- Ends the turn of a robot's head if its motor loses count or someone twists the head by hand.
- Datum: the neck's upright axis, and the top of the 3 mm steel plate on which the stop stands.
- The head carries a 6 mm steel screw that points outward, 31 above the plate. Its shank spans radius 14 to 49.
- The screw must be stopped 47 degrees from straight ahead; each stop serves one direction.
- A belt pulley's rim turns at radius 31.7, up to 24 above the plate. A fixed sleeve begins 40 above the plate.
- Worst load: 50 N at an ear, 136 from the axis, is 6.8 N m.
- 400 a year.

At radius 36 a plate clears the pulley and still meets the screw's shank. The blow, 6,800/36 = 189 N, comes along the circle, 31 mm above the root, so it bends the stop with 189 x 31 = 5,900 N mm.

I set a 3 mm steel plate along the circle, 18 mm wide, and let the screw hit its edge. The stress is then 5,900/162 = 36 MPa. The same plate turned flat to the blow would see about 217 MPa and could bend.

It is a plain laser-cut blank, 37 mm high. That covers the screw with 3 mm to spare and ends 3 mm below the sleeve. An 8 mm tab at the struck end drops 2.5 mm into a slot of the plate, so the stop's angle comes from the cutting and not from the welder. The upper corners are rounded to 2 mm.

The model, in CadQuery:

```python
"""Neck stop. Stands on the bridge, which is the 3 mm plate, and takes the head's screw on its edge.

Drawn from the foot of the struck edge, not from the neck's axis: x = 0 is that edge, y = 0 the middle of the sheet,
which stands at radius 36, and z = 0 the plate's top. FRAME_TOP, BRIDGE_TOP and STOP_PIN_Z are heights above the floor.
"""

import cadquery as cq

SHEET = 3
FRAME_TOP = 1202
TAB = (8, 2.5)  # width, and depth in the bridge's slot
BRIDGE_TOP = FRAME_TOP + SHEET
STOP_PIN_Z = 1236
NECK_STOP_W = 18

NECK_STOP_TAB = (TAB[0] / 2, 0)

stop = (
    cq.Workplane("XZ")
    .rect(NECK_STOP_W, STOP_PIN_Z + 6 - BRIDGE_TOP, centered=False)
    .extrude(SHEET / 2, both=True)
    .edges("|Y and >Z")
    .fillet(2)
)
tab = (
    cq.Workplane("XZ")
    .moveTo(*NECK_STOP_TAB)
    .rect(TAB[0], 2 * TAB[1])
    .extrude(SHEET / 2, both=True)
)

result = stop.union(tab)
```
